Once filled, a water toy for small children is closed at its back by this part.

Measured from the floor of a round well in the rigid back plate:

- the well is 6.2 mm across and 1.1 mm deep, with a 1.5 mm wide notch through its wall;
- a 4 mm hole runs 1.9 mm on into the tank, with its mouth opened to 4.8 mm;
- 10 mm is free behind the hole.

It must:

- seal against 0.2 bar, and stay in when the toy is dropped;
- go in with one push, from outside, on a wet case;
- offer nothing that fingers or teeth can grip, and not touch the table the toy lies on;
- let a parent lift it with a small screwdriver, top up the water and push it back.

300,000 a year are needed.

Sealing, snapping in and coming out again all ask for a soft piece, so it is moulded in TPE. The stem is 4.3 mm, 0.3 mm over the hole, and seals along its length. It is parted under the head, so that no mould seam runs down the stem as a leak path.

The pressure pushes with only 0.02 MPa × 12.6 mm² = 0.25 N, so drops and children matter more. Against them a 4.6 mm barb opens out just past the end of the hole, behind the plate. Its 3.4 mm tip finds the hole and leads the barb through.

The flat head is 6 mm across and 0.9 mm thick. It stops the push and lies 0.2 mm below the rim of the well, clear of table and teeth. It has no tab, since the notch already lets a screwdriver reach its soft edge. Holding force and drops are still to be tested.

The part in FreeCAD (millimetres):

```python
"""Plug. z = 0 is the underside of the head."""

import FreeCAD as App
import Part
from FreeCAD import Vector

WALL = 1.8
BORDER_H = 1.2
WELL_H = 1.1
PLUG_D, PLUG_T = 6, 0.9
STEM_D, STEM_L = 4.3, BORDER_H + WALL - WELL_H + 0.1  # the soft stem is 0.3 oversize
BARB_D, BARB_TIP, BARB_BACK, BARB_L = 4.6, 3.4, 0.1, 1.4  # catches behind the plate

# Stem with its barb, and a flat head
profile = Part.makePolygon([
    Vector(0, 0, 0),
    Vector(STEM_D / 2, 0, 0),
    Vector(STEM_D / 2, 0, STEM_L),
    Vector(BARB_D / 2, 0, STEM_L + BARB_BACK),
    Vector(BARB_TIP / 2, 0, STEM_L + BARB_L),
    Vector(0, 0, STEM_L + BARB_L),
    Vector(0, 0, 0),
])
stem = Part.Face(profile).revolve(Vector(0, 0, 0), Vector(0, 0, 1), 360)
head = Part.makeCylinder(PLUG_D / 2, PLUG_T, Vector(0, 0, -PLUG_T))
plug = stem.fuse(head).removeSplitter()

result = plug
Part.show(result)
```
